Lid of a floor-standing electronics case. It is taken off for repairs.

- Datum: inner face of the left wall u = 0, case's middle plane v = 0.
- The lid lies between the left wall and a thick back plate whose face is at u = 165.4. It covers the upper edges of front and rear walls, whose outsides are at v = ±138.
- It rests on three bars with M3 threads: at u 25.3 and 109.3 on v = ±130.6, and at u 160.6 on v = ±40 and ±120.
- It may rise 3 mm above the bars, screw heads included.
- Paint adds up to 0.1 mm per face, and the lid must still drop in by hand.
- Handling loads only; indoors, visible.
- 400 a year.

The bars already stiffen three edges, so a flat sheet is enough, with no folds. It is laser-cut from 5052-H32, countersunk and powder-coated grey.

Screw heads decide the thickness. They must not stand proud, and an M3 countersink is 1.7 mm deep. A sheet of 2.66 mm keeps 1 mm of metal under the head and stays within the 3 mm allowed; 1.6 mm sheet would be cut through to a sharp edge.

The lid is 164.8 mm wide, which leaves 0.3 mm at each side. Paint on the lid and its neighbour takes up to 0.2 mm of that, so it still drops in. In the other direction it measures 276 mm and ends flush with the outsides of the front and rear walls, hiding their upper edges.

Eight countersunk holes match the threads. Those nearest the back plate keep about 1.1 mm between countersink and edge.

The part in OpenSCAD (millimetres):

```openscad
// Top panel. The brief's u is x + 347.34, and its v is y.

$fn = 96;

CLEAR = 3.4;  // M3
PLATE_T = 7.94;
CASE_X0 = -350;
CASE_X1 = -174;
CASE_Y = 138;
PANEL_T = 2.66;
INNER_X0 = CASE_X0 + PANEL_T;
INNER_X1 = CASE_X1 - PLATE_T;
INNER_Y = CASE_Y - PANEL_T;
SEAM = 0.3;  // round the panels that lie between others
BAR = 9.525;
RAIL_Y = INNER_Y - BAR / 2;
LEDGE_X = INNER_X1 - BAR / 2;
TOP_SCREW_X = [-322, -238];
TOP_SCREW_Y = [-120, -40, 40, 120];
LEDGE_POINTS = [for (y = TOP_SCREW_Y) [LEDGE_X, y]];
TOP_POINTS = concat([for (s = [-1, 1], x = TOP_SCREW_X) [x, s * RAIL_Y]], LEDGE_POINTS);
eps = 0.01;

module sunk_hole(d, depth) {
    sink_r = 1.12 * d;
    translate([0, 0, -depth - eps])
        cylinder(d = CLEAR, h = depth + 2 * eps);
    // 90 degree countersink
    translate([0, 0, -sink_r])
        cylinder(r1 = 0, r2 = sink_r + eps, h = sink_r + eps);
}

// A flat panel with its outer face on z = 0.
module panel(x0, x1, y0, y1, screws, t = PANEL_T) {
    difference() {
        translate([x0, y0, -t])
            cube([x1 - x0, y1 - y0, t]);
        for (p = screws)
            translate(p)
                sunk_hole(3, t);
    }
}

panel(INNER_X0 + SEAM, INNER_X1 - SEAM, -CASE_Y, CASE_Y, TOP_POINTS);
```
